Job: insulate the rear half of a 24 V motor's stator from its coils, and carry the connector board out of one side.

- Datum: the rear face of the stack, which is 16.8 mm long and 42.2 mm square. Eight slots between octagons 25 and 38.2 mm across flats, necks 3.8 mm, mouths 1.3 mm, corners 1.4 mm.
- A front lining reaches 8.3 mm in from the other end.
- Coils: 33 turns of 0.55 mm wire a pole, heads 3.6 mm high, wound by a 0.9 mm needle.
- Board: 1.6 mm thick, near face 2.2 mm behind the datum. Four Ø1.5 holes, 20.9 and 24.8 mm from the axis and 7.9 mm to either side of the centre line.
- The socket, just under 14 mm wide, hangs from the board beside the stack. The plug goes in rearwards; pulling it out must not tip the board.
- The cap leaves a 20 mm wide opening there.
- Up to 100 °C, flame-retardant; 500,000 a year.

Since a moulding has to line the slots anyway, it can carry the board too and save a bracket. Flame-retardant PA6 is tough enough for both and can be heat-staked.

The liners are 0.83 mm thick at the root, drafted 0.5° and 8.3 mm long. Flanges and a closed outer wall, 3.9 mm high, hold the coil heads.

On one side a shelf runs out over the stack between two cheeks, 1.6 mm thick and 14.2 mm apart, so the socket fits between them. The cheeks' tops set the board 2.2 mm off the stack. Their feet reach 3 mm down the stack's side, so a pull on the plug goes into steel and not into the thin wall.

Four Ø1.4 pegs pass the board's holes and are staked to heads 2.2 mm across and 0.6 mm high. That fixes the board without screws before its wires are soldered.

The part in CadQuery (millimetres):

```python
"""Rear insulator. Two cheeks flank the socket and carry the board on four pegs. They sit on the stack's face, and their feet bear on its side."""

import math

import cadquery as cq

FRAME = 42.2
POLES = 8
BORE_D, SHOE_AF, YOKE_AF, NECK_W, MOUTH_W, SLOT_R = 23, 25, 38.2, 3.8, 1.3, 1.4
LINER_PLAY, LINER_DRAFT, LINER_L = 0.02, 0.5, 8.3  # a push fit at the root
LINER_T = 0.83
SPOOL_R, FLANGE_H = 0.5, 3.9
LINED = LINER_PLAY + LINER_T
LINER_R = SLOT_R - LINED
COIL_IN = SHOE_AF / 2 + LINED
COIL_OUT = YOKE_AF / 2 - LINED
COIL_W = COIL_OUT - COIL_IN
EYE_W = NECK_W + 2 * LINED
POLE_PITCH = 360 / POLES
HALF_PITCH = math.radians(POLE_PITCH / 2)
BOARD_T = 1.6
BOARD_Z = 2.2
CHEEK_T, CHEEK_Y, CHEEK_OUT, FOOT_H = 1.6, 7.9, 26, 3
PEG_XS = (20.9, 24.8)
PEG_D = 1.4
PEG_HEAD_D = 2.2
PEG_HEAD_H = 0.6
PEGS = [(-x, y) for x in PEG_XS for y in (CHEEK_Y, -CHEEK_Y)]


def by_pole(pole, out, side):
    """A point out along a pole and to its side. Half numbers are the slots."""
    a = math.radians(POLE_PITCH * pole)
    return (out * math.cos(a) - side * math.sin(a), out * math.sin(a) + side * math.cos(a))


def polygon(points):
    return cq.Sketch().polygon(points + points[:1])


def octagon(across_flats, corner_r):
    corner = across_flats / 2 / math.cos(HALF_PITCH)
    points = [by_pole(pole + 0.5, corner, 0) for pole in range(POLES)]
    return polygon(points).vertices().fillet(corner_r)


def slot(inset, corner_r):
    """The first winding slot, drawn in from the steel by inset."""
    inner, outer, neck = SHOE_AF / 2 + inset, YOKE_AF / 2 - inset, NECK_W / 2 + inset
    points = [
        by_pole(0, inner, neck),
        by_pole(0, outer, neck),
        by_pole(0.5, outer / math.cos(HALF_PITCH), 0),
        by_pole(1, outer, -neck),
        by_pole(1, inner, -neck),
        by_pole(0.5, inner / math.cos(HALF_PITCH), 0),
    ]
    return polygon(points).vertices().fillet(corner_r)


def mouth(inset):
    """The winding needle's way from the bore into the first slot, widened by inset on each side."""
    half = MOUTH_W / 2 + inset
    return polygon([
        by_pole(0.5, BORE_D / 4, -half),
        by_pole(0.5, COIL_OUT, -half),
        by_pole(0.5, COIL_OUT, half),
        by_pole(0.5, BORE_D / 4, half),
    ])


def drafted(root, tip, height):
    """A solid from the root profile at z = 0 to the tip profile at height."""
    return cq.Workplane("XY").placeSketch(root, tip.moved(cq.Location(cq.Vector(0, 0, height)))).loft()


def liner():
    """Lines one slot to the middle of the stack, and is open at the slot's mouth."""
    draft = LINER_L * math.tan(math.radians(LINER_DRAFT))
    outer_r = LINER_R + LINER_T
    outside = drafted(slot(LINER_PLAY, outer_r), slot(LINER_PLAY + draft, outer_r - draft), -LINER_L)
    inside = drafted(slot(LINED, LINER_R), slot(LINED - draft, LINER_R + draft), -LINER_L)
    opening = drafted(mouth(LINER_PLAY), mouth(LINER_PLAY + draft), -LINER_L)
    return outside.cut(inside).cut(opening)


def shoe_flange():
    """The flange on one pole shoe, between two mouths."""
    def half_width(out):
        return out * math.tan(HALF_PITCH) - (MOUTH_W / 2 + LINER_PLAY) / math.cos(HALF_PITCH)

    start = COIL_IN - LINER_T
    return (
        cq.Workplane("XY")
        .polyline([
            (start, -half_width(start)),
            (COIL_IN, -half_width(COIL_IN)),
            (COIL_IN, half_width(COIL_IN)),
            (start, half_width(start)),
        ])
        .close()
        .extrude(FLANGE_H, taper=LINER_DRAFT)
    )


def make_front_insulator():
    # a closed wall between the coils and the cap
    draft = FLANGE_H * math.tan(math.radians(LINER_DRAFT))
    outer_af, outer_r = 2 * (COIL_OUT + LINER_T), LINER_R + LINER_T
    insulator = drafted(
        octagon(outer_af, outer_r), octagon(outer_af - 2 * draft, outer_r - draft), FLANGE_H
    ).cut(drafted(
        octagon(2 * COIL_OUT, LINER_R), octagon(2 * (COIL_OUT + draft), LINER_R + draft), FLANGE_H
    ))

    spool = (  # over the end of a pole
        cq.Workplane("XY")
        .box(COIL_W + LINER_T, EYE_W, LINER_T, centered=(True, True, False))
        .edges("|X and >Z")
        .fillet(SPOOL_R)
        .translate((COIL_IN + COIL_W / 2, 0, 0))
    )
    pieces = (liner(), shoe_flange(), spool)
    for pole in range(POLES):
        for piece in pieces:
            insulator = insulator.union(piece.rotate((0, 0, 0), (0, 0, 1), POLE_PITCH * pole))
    return insulator


staked = True

wall, side = COIL_OUT + LINER_T / 2, FRAME / 2 + LINER_PLAY
insulator = make_front_insulator()

shelf = (
    cq.Workplane("XY")
    .center(-(wall + side) / 2, 0)
    .rect(side - wall, 2 * CHEEK_Y)
    .extrude(LINER_T)
)
insulator = insulator.union(shelf)

for start, height in ((wall, BOARD_Z), (side, -FOOT_H)):
    middle = -(start + CHEEK_OUT) / 2
    cheeks = (
        cq.Workplane("XY")
        .pushPoints([(middle, CHEEK_Y), (middle, -CHEEK_Y)])
        .rect(CHEEK_OUT - start, CHEEK_T)
        .extrude(height, taper=LINER_DRAFT)
    )
    insulator = insulator.union(cheeks)

pegs = (
    cq.Workplane("XY", origin=(0, 0, BOARD_Z))
    .pushPoints(PEGS)
    .circle(PEG_D / 2)
    .extrude(BOARD_T + (0 if staked else PEG_HEAD_H * (PEG_HEAD_D / PEG_D) ** 2))
)
insulator = insulator.union(pegs)
if staked:
    heads = (
        cq.Workplane("XY", origin=(0, 0, BOARD_Z + BOARD_T))
        .pushPoints(PEGS)
        .circle(PEG_HEAD_D / 2)
        .extrude(PEG_HEAD_H)
    )
    insulator = insulator.union(heads)

result = insulator
```
